- Fixed half of a folding joint in a drone's rotor arm. Open, a sleeve locks it; unlocked, the arm swings 117° level.
- Datum: arm axis x, outward; fold pin vertical at x 0, y 22.2; mm.
- Inboard: square tube 44.45 × 2, ending at x −16. M4 bolts cross it at x −48 and −34, y ±16.5. On the rear arms a 4 mm pin at x −41, y 0 also goes 5.5 into this part from below, and ends short of the leads' bore. Half the parts are fitted upside down, so either wall may take the pin.
- Moving half: a tongue with bushes, 20 thick over flanges of 12 diameter, on a 5.96 pin. Beyond x 14.3 it fills the side y > 0.
- Sleeve: slides on from outboard to x 16.5. Its bore radius is 25.2 − 0.04(x − 14).
- On one side of the tongue a sprung thimble of 8.96 diameter slides round the pin.
- Leads pass along the axis in a seal of 25 diameter, seated at x −27.
- Load: 215 N up, 494 out.
- Wet; 960 a year.

When locked, the whole moment crosses the joint through this part's half of the taper. At x = 14 it is 215 N × 0.48 m = 103 N m. The half ring there, 24.7 mm in radius round a 25 mm bore, has a modulus of about 5,500 mm³, so it sees 19 MPa. 6061-T6 is enough.

The form mixes round and square, so the nose is turned on sawn bar and the rest milled from three sides. The nose starts with a 2 mm relief at its shoulder, then follows the sleeve's taper.

The plug is 40.1 mm square and 40 long. That leaves 0.35 mm of play in the tube for epoxy, and R1.5 corners clear the tube's own.

The clevis slot is 20.4 mm wide, 0.4 more than the tongue, so the thimble can press the tongue on the far cheek. One cheek is bored 9 mm for the thimble and the other 6 for the pin. Behind the seal the bore narrows to 23 mm and stops it.

The model, in CadQuery:

```python
"""Hinge root."""

import math
import cadquery as cq

LEAD_IN = 0.5
BOND_PLAY, CORE_CORNER = 0.35, 1.5  # a plug in a square tube as extruded: the play, which epoxy fills, and the radius that clears the tube's corners
ROOT, ROOT_WALL, ROOT_END = 44.45, 2, -16
CORE = ROOT - 2 * ROOT_WALL - BOND_PLAY
CORE_BORE = 25
CORE_BOLT_Y = 16.5
CORE_END, CORE_BOLTS, CORE_PIN_X = -56, (-48, -34), -41
ROOT_PIN = 4
ROOT_SEAL_X = -27
ROOT_SEAL_STOP = 23
PIN_Y = ROOT / 2
PIN_HOLE = 6
LUG_R = 7.5
CLEVIS_PLAY, CLEVIS_BACK, CLEVIS_FLOOR, CUTTER_R = 0.4, -12, 6, 4.1
ROOT_FACE = 14
NOSE_END = 36
NOSE_R = 25.2
NOSE_TAPER = 0.04
RELIEF, RELIEF_R = 2, 24.7
TONGUE = 18
BUSH_FLANGE = 1
CLEVIS = (-TONGUE / 2 - BUSH_FLANGE, TONGUE / 2 + BUSH_FLANGE + CLEVIS_PLAY)
THIMBLE_SEAT = 9
BOTH = (-1, 1)


def block(x0, x1, y0, y1, z0, z1):
    return cq.Workplane("XY", origin=(x0, y0, z0)).box(x1 - x0, y1 - y0, z1 - z0, centered=False)


def nose_radius(x):
    return NOSE_R - (x - ROOT_FACE) * NOSE_TAPER


def relieved(face):
    """The taper begins with a relief at its shoulder."""
    return [(face, RELIEF_R), (face + RELIEF, RELIEF_R), (face + RELIEF, nose_radius(face + RELIEF))]


def hinge_root_plan():
    blend = 6.5
    foot = math.sqrt((LUG_R + blend) ** 2 - blend**2)
    share = LUG_R / (LUG_R + blend)
    x, y = foot * share, PIN_Y + blend * share
    return (
        cq.Workplane("XY", origin=(0, 0, 0))
        .moveTo(ROOT_END, -ROOT / 2)
        .lineTo(ROOT_FACE, -ROOT / 2)
        .lineTo(ROOT_FACE, ROOT / 2)
        .lineTo(foot, ROOT / 2)
        .tangentArcPoint((x, y), relative=False)
        .threePointArc((0, PIN_Y + LUG_R), (-x, y))
        .tangentArcPoint((-foot, ROOT / 2), relative=False)
        .lineTo(ROOT_END, ROOT / 2)
        .close()
    )


ROOT_NOSE = [*relieved(ROOT_FACE), (NOSE_END - 1, nose_radius(NOSE_END - 1)), (NOSE_END, nose_radius(NOSE_END) - 1)]


def make_hinge_root():
    """The fixed half of a fold: a plug that is bonded and bolted into the root tube, a clevis, and half of the tapered nose."""
    plug = (
        cq.Workplane("YZ", origin=(CORE_END, 0, 0))
        .rect(CORE, CORE)
        .extrude(ROOT_END - CORE_END)
        .edges("|X")
        .fillet(CORE_CORNER)
        .faces("<X")
        .edges()
        .chamfer(2 * LEAD_IN)
    )
    body = hinge_root_plan().extrude(ROOT / 2, both=True)
    nose = (
        cq.Workplane("XY")
        .polyline([(ROOT_FACE, 0), *ROOT_NOSE, (NOSE_END, 0)])
        .close()
        .revolve(360, (0, 0, 0), (1, 0, 0))
        .cut(block(ROOT_FACE, NOSE_END, 0, ROOT, -ROOT, ROOT))
    )
    clevis = block(CLEVIS_BACK, NOSE_END, CLEVIS_FLOOR, CLEVIS_FLOOR + ROOT, *CLEVIS).edges("|Y").fillet(CUTTER_R)

    nose_face = cq.Workplane("YZ", origin=(NOSE_END, 0, 0))
    root_top = cq.Workplane("XY", origin=(0, 0, ROOT / 2))
    core_top = cq.Workplane("XY", origin=(0, 0, CORE / 2))
    return (
        plug.union(body)
        .union(nose)
        .cut(clevis)
        .copyWorkplane(nose_face)
        .pushPoints([(0, 0)])
        .hole(ROOT_SEAL_STOP)
        .copyWorkplane(nose_face)
        .pushPoints([(0, 0)])
        .hole(CORE_BORE, NOSE_END - ROOT_SEAL_X)
        .copyWorkplane(root_top)
        .pushPoints([(0, PIN_Y)])
        .hole(PIN_HOLE)
        .copyWorkplane(root_top)
        .pushPoints([(0, PIN_Y)])
        .hole(THIMBLE_SEAT, ROOT / 2 - CLEVIS[1])
        .copyWorkplane(core_top)
        .pushPoints([(x, s * CORE_BOLT_Y) for x in CORE_BOLTS for s in BOTH])
        .cskHole(4.3, 5, 90)
        .copyWorkplane(core_top)
        .pushPoints([(CORE_PIN_X, 0)])
        .hole(ROOT_PIN)
    )


result = make_hinge_root()
```
